An intermediate gear passes the drive from a servo motor's pinion to a larger wheel in a robot's elbow. The two gears lie in different planes.

- Datum: the shoulder of the fixed 17 mm pin on which this gear turns; distances run forward from it
- Pinion: 28 teeth, from −3 to 15 mm, 51.75 mm from the pin
- Wheel: 76 teeth, from 19 to 37 mm, 87.75 mm from the pin, on the opposite side
- Both have module 1.5 and 20 degree straight teeth
- Runs on two 6203 bearings (17 x 40 x 12), held on the pin between its shoulder and a clip at 34 mm
- A plate stands at −7 mm
- Peak tooth force 1.65 kN, in both directions; up to 2050 rpm
- Greased, closed housing
- 200 a year

The centre distances fix 41 teeth: 1.5 x (28 + 41) / 2 = 51.75 mm. To meet both neighbours the teeth run the full 38 mm, from −2 to 36 mm, which gives 17 mm of contact with each. One straight gear is simpler than two joined ones, and the hob passes right through.

The forces act in two planes and try to tilt the gear, so the bearings sit near its ends. A 10 mm land of 35 mm bore keeps their outer rings apart, and pin shoulder and clip hold the set. Between the 40 mm seats and the tooth roots, 57.75 mm across, 8.9 mm of metal remains.

The blank is turned from 16MnCr5, hobbed and case-hardened for teeth loaded on both flanks. Both bearing seats are then ground in one holding so that they line up. The flanks stay as hardened, at 6.6 m/s.

The part in build123d (millimetres):

```python
"""J4 idler, the intermediate gear. z = 0 is its rear end, 2 mm behind the pin's shoulder, and z runs forward."""

import math
from collections import namedtuple
from build123d import *

PRESS = 0.02
PITCH = {3: 0.5, 4: 0.7, 5: 0.8, 6: 1, 8: 1.25, 10: 1.5, 12: 1.75, 16: 2, 20: 2.5}
KEYS = {14: (5, 5, 3), 15: (5, 5, 3), 19: (6, 6, 3.5), 22: (6, 6, 3.5), 25: (8, 7, 4), 35: (10, 8, 5), 40: (8, 5, 3)}  # width, height, depth in the shaft: DIN 6885, with its low 8 x 5 at 40 mm
BEARINGS = {"6002": (15, 32, 9), "6011": (55, 90, 18), "6203": (17, 40, 12), "6205": (25, 52, 15), "6814": (70, 90, 10), "6824": (120, 150, 16), "6828": (140, 175, 18),
            "6901": (12, 24, 6), "6902": (15, 28, 7), "6908": (40, 62, 12), "6909": (45, 68, 12), "6910": (50, 72, 12), "16008": (40, 68, 9)}
Spur = namedtuple("Spur", "module teeth z0 z1")
J4_IDLER = Spur(1.5, 41, 0, 38)
BACKLASH = 0.12
IDLER_LIP = 2
IDLER_SPAN = 22
CUT = Mode.SUBTRACT
Seat = namedtuple("Seat", "name d top floor rough at lead island", defaults=(0, (0, 0), 0, 0))
Pocket = namedtuple("Pocket", "name outline top floor rough", defaults=(None,))
Groove = namedtuple("Groove", "name d top floor rough")


def polar(r, angle):
    return r * math.cos(math.radians(angle)), r * math.sin(math.radians(angle))


def shifted(points, by):
    return [(x + by[0], y + by[1], *rest) for x, y, *rest in points]


def oblong(w, h, r=0, at=(0, 0)):
    return shifted([(-w / 2, -h / 2, r), (w / 2, -h / 2, r), (w / 2, h / 2, r), (-w / 2, h / 2, r)], at)


def outline(points):
    """A face through (x, y) or (x, y, corner radius)."""
    spots, corners = [Vector(*p[:2]) for p in points], []
    for k, p in enumerate(points):
        here, r = spots[k], p[2] if len(p) > 2 else 0
        back, on = (spots[k - 1] - here).normalized(), (spots[(k + 1) % len(spots)] - here).normalized()
        half = math.radians(back.get_angle(on)) / 2
        corners.append([here + back * (r / math.tan(half)), here + (back + on).normalized() * (r / math.sin(half) - r), here + on * (r / math.tan(half))] if r else [here])
    edges = []
    for this, following in zip(corners, corners[1:] + corners[:1]):
        edges += [Edge.make_three_point_arc(*this)] if len(this) > 1 else []
        edges += [Edge.make_line(this[-1], following[0])] if (this[-1] - following[0]).length > 1e-5 else []
    return Face(Wire(edges))


def spun(profile, at=((0, 0),)):
    solid = Solid.revolve(Plane.XZ * outline(profile), 360, Axis.Z)
    return [Pos(x, y) * solid for x, y in at]


def spin(profile, on=Plane.XY, mode=Mode.ADD, at=((0, 0),)):
    """Revolves (radius, height) about the plane's normal, once at each point."""
    add([on.location * solid for solid in spun(profile, at)], mode=mode)


def pad(points, z0, z1, on=Plane.XY, mode=Mode.ADD, draft=0):
    """Extrudes an outline from z0 to z1."""
    extrude(on.offset(z0) * outline(points), abs(z1 - z0), dir=on.z_dir * (z1 - z0), mode=mode) if not draft else taper(points, z0, z1, on, mode, draft)


def taper(points, z0, z1, on, mode, draft):
    """Lofts an outline to a smaller copy, whose sides lean in by the draft or more."""
    box, lean = outline(points).bounding_box(), 2 * abs(z1 - z0) * math.tan(math.radians(draft))
    (cx, cy, _), fx, fy = box.center(), 1 - lean / box.size.X, 1 - lean / box.size.Y
    small = [(cx + (x - cx) * fx, cy + (y - cy) * fy, *(r * min(fx, fy) for r in rest)) for x, y, *rest in points]
    loft([on.offset(z0) * outline(points), on.offset(z1) * outline(small)], ruled=True, mode=mode)


def tap_drill(holes):
    """Diameter and depth of the hole under a thread."""
    pitch = holes.pitch or PITCH[holes.d]
    return round(holes.d - pitch + 0.01, 1), holes.depth + 3 * pitch


def cutters(f):
    """What a feature takes away."""
    if isinstance(f, Pocket):
        return [Solid.extrude(Pos(0, 0, f.floor) * outline(f.outline), (0, 0, f.top - f.floor))]
    r = f.d / 2
    if isinstance(f, Seat):
        i = f.island / 2
        mouth = [(r, f.top - f.lead), (r + f.lead, f.top)] if f.lead and not i else [(r, f.top)]
        tip = [(i - f.lead, f.top), (i, f.top - f.lead)] if f.lead and i else [(i, f.top)]
        return spun([(i, f.floor), (r, f.floor), *mouth, *tip], [f.at])
    if isinstance(f, Groove):
        return spun([(0, f.floor), (r, f.floor), (r, f.top), (0, f.top)])
    if f.how == "tap":
        core, deep = tap_drill(f)
        return spun([(0, f.top), (r, f.top), (r, f.top - f.depth), (core / 2, f.top - f.depth), (core / 2, f.top - deep), (0, f.top - deep - 0.3 * core)], f.at)
    return spun([(0, f.top), (r, f.top), (r, f.top - f.depth), (0, f.top - f.depth - (0 if f.how == "flat" else 0.3 * f.d))], f.at)


def machine(setups):
    """Cuts the listed seats, pockets and holes."""
    for on, features in setups:
        add([on.location * cutter for f in features for cutter in cutters(f)], mode=CUT)


def cut_teeth(gear):
    """Involute teeth of 20 degrees, one of them on +x."""
    pitch_r, lean = gear.module * gear.teeth / 2, math.radians(20)
    base, root, tip = pitch_r * math.cos(lean), pitch_r - 1.25 * gear.module, pitch_r + gear.module + 0.2

    def flank(r, side):
        roll = math.acos(min(base / r, 1))
        half = (math.pi * gear.module / 2 + BACKLASH) / (2 * pitch_r) - math.tan(lean) + lean + math.tan(roll) - roll
        return Vector(*polar(r, side * math.degrees(half)), gear.z0)

    radii = [root + (tip - root) * k / 4 for k in range(5)]
    flanks = [Edge.make_three_point_arc(*(flank(r, side) for r in part)) for side in (1, -1) for part in (radii[:3], radii[2:])]
    gap = Face(Wire(flanks + [Edge.make_line(flank(r, 1), flank(r, -1)) for r in (root, tip)]))
    gap = Solid.extrude(gap, (0, 0, gear.z1 - gear.z0))
    add([Rot(0, 0, (k + 0.5) * 360 / gear.teeth) * gap for k in range(gear.teeth)], mode=CUT)


def tip_d(gear):
    return gear.module * (gear.teeth + 2)


def spline_outline(gear):
    """The socket for a hobbed spline."""
    pitch_r, lean = gear.module * gear.teeth / 2, math.radians(20)

    def half(r):
        roll = math.acos(min(pitch_r * math.cos(lean) / r, 1))
        return 90 / gear.teeth + math.degrees(math.tan(lean) - lean - math.tan(roll) + roll)

    radii = [pitch_r + k * gear.module for k in (-1, -0.3, 0.4, 1.1)]
    return [polar(r, 360 * k / gear.teeth + side * half(r)) for k in range(gear.teeth) for side in (-1, 1) for r in radii[::-side]]


def keyway_depth(d):
    """From the axis to the floor of a hub's keyway."""
    return d / 2 + KEYS[d][1] - KEYS[d][2] + 0.3


def cut_keyway(d, z0, z1):
    pad(oblong(keyway_depth(d), KEYS[d][0], 0, (keyway_depth(d) / 2, 0)), z0, z1, mode=CUT)


def steps(start, *lands, edge=0.5, inside=False):
    """A stepped run through (diameter, up to z), its free edges chamfered."""
    way, points, z0 = -1 if inside else 1, [], start
    for k, (d, z1) in enumerate(lands):
        proud = lambda j: not 0 <= j < len(lands) or way * (d - lands[j][0]) > 3 * edge
        r = d / 2
        points += [(r - way * edge, z0), (r, z0 + edge)] if proud(k - 1) else [(r, z0)]
        points += [(r, z1 - edge), (r - way * edge, z1)] if proud(k + 1) else [(r, z1)]
        z0 = z1
    return points


def bore(start, *lands, edge=0.5):
    return steps(start, *lands, edge=edge, inside=True)


def turn(profile):
    outside, inside = profile
    spin(outside + (inside[::-1] or [(0, outside[-1][1]), (0, outside[0][1])]))


def turned(profile, cuts=(), grooves=()):
    with BuildPart() as piece:
        turn(profile)
        for d, z0, z1 in grooves:
            spin([(d / 2, z0), (d, z0), (d, z1), (d / 2, z1)], mode=CUT)
        machine(cuts)
    return piece.part


IDLER_CLIPS = IDLER_LIP + BEARINGS["6203"][2]
IDLER_SEAT = BEARINGS["6203"][1] - PRESS / 2
J4_IDLER_BLANK = steps(0, (tip_d(J4_IDLER), J4_IDLER.z1)), bore(0, (IDLER_SEAT, IDLER_CLIPS), (35, IDLER_LIP + IDLER_SPAN), (IDLER_SEAT, J4_IDLER.z1))
gear = J4_IDLER
blank = J4_IDLER_BLANK
keyed = None
cuts = ()
grooves = ()
splined = None

with BuildPart() as piece:
    add(turned(blank, grooves=grooves))
    cut_teeth(gear)
    if keyed:
        cut_keyway(keyed, blank[1][0][1] - 1, blank[1][-1][1])
    if splined:
        pad(spline_outline(splined), splined.z0 - 1, blank[1][-1][1], mode=CUT)
    machine(cuts)

result = piece.part
```
